Outer tube of a sprung landing leg on a 200 kg drone.

- Datum: the centre of its top end, which is welded to the level underside of a rail.
- The leg leans outward by 16.2° both sideways and lengthwise. Its lower end is level too, 271 below the datum; a soft boot, 25 square, continues below it.
- Inside, from the top: a spring of 18.1 outside diameter on a round seat of 21.3, and a plastic guide 21.6 square. All go in from below.
- A spring pin of 5 crosses leg and guide, 215 from the datum along the axis, from front to back. It holds 1.4 kN at rest.
- At the end of the spring's stroke: 4.9 kN along the leg, and 640 N m of bending at the top if the foot slides.
- Wet grass, grit, frost.
- 200 a year; heat-treated with its frame after welding.

The guide sets the inside at 22 square, which leaves 0.2 on each side. With a 1.5 wall the tube is 25 square and runs flush into the boot.

Bending at the top decides the material. The leg leans over its corner, where the section has about 745 mm³, so 640 N m gives 860 MPa, and the axial load adds 35. Mild steel would bend for good. 42CrMo4, hardened and tempered with the frame, yields at about 950, which leaves little margin.

The tube is sawn from stock at a compound angle at both ends, so that it lies level against the rail and its lower edge is parallel to the ground. It is 293 long on its axis, with flat sides facing lengthwise and sideways, and has no opening in the highly stressed top.

The only hole is a plain 5 mm one through both walls for the spring pin. At rest the pin presses on them with 1,390 / (2 x 5 x 1.5) = 93 MPa.

CAD program (build123d, mm):

```python
"""Right leg, drawn upright: z = 0 is the centre of its lower end, and z runs up its axis to the brief's datum at the top."""

import math
from build123d import *

RAIL_TOP = 369
RAIL_H = 20
TUBE_CORNER = 2
LEG = 25
LEG_WALL = 1.5
LEG_LEAN = 16.2
SADDLE_Z = (8, 30)
LEG_SLOPE = math.tan(math.radians(LEG_LEAN))
SPRING_PIN = (5, 1, 0.6)
LEG_PIN_AT = 130
BOOT_RISE = 48
LEG_TILT = math.degrees(math.atan(LEG_SLOPE * math.sqrt(2)))


def box_tube(width, height, wall, length):
    with BuildPart(mode=Mode.PRIVATE) as p:
        with BuildSketch():
            RectangleRounded(width, height, TUBE_CORNER)
            RectangleRounded(width - 2 * wall, height - 2 * wall, TUBE_CORNER - wall, mode=Mode.SUBTRACT)
        extrude(amount=length / 2, both=True)
    return p.part


def leg_length(rise):
    return rise / math.cos(math.radians(LEG_TILT))


def level_plane(hand, z=0):
    """A plane through a leg's axis at z that lies level when the leg leans."""
    return Plane((0, 0, z), z_dir=(hand * LEG_SLOPE, -LEG_SLOPE, 1))


def cut_level(tube, rise, hand):
    with BuildPart(mode=Mode.PRIVATE) as p:
        add(tube)
        split(bisect_by=level_plane(hand), keep=Keep.TOP)
        split(bisect_by=level_plane(hand, leg_length(rise)), keep=Keep.BOTTOM)
    return p.part


LEG_RISE = RAIL_TOP - RAIL_H - SADDLE_Z[1] - BOOT_RISE
BOOT_L = leg_length(BOOT_RISE)
hand = -1

with BuildPart() as p:
    add(cut_level(box_tube(LEG, LEG, LEG_WALL, 3 * LEG_RISE), LEG_RISE, hand))
    with Locations(Plane.XZ * Pos(0, LEG_PIN_AT - BOOT_L)):
        Hole(SPRING_PIN[0] / 2)

result = p.part
```
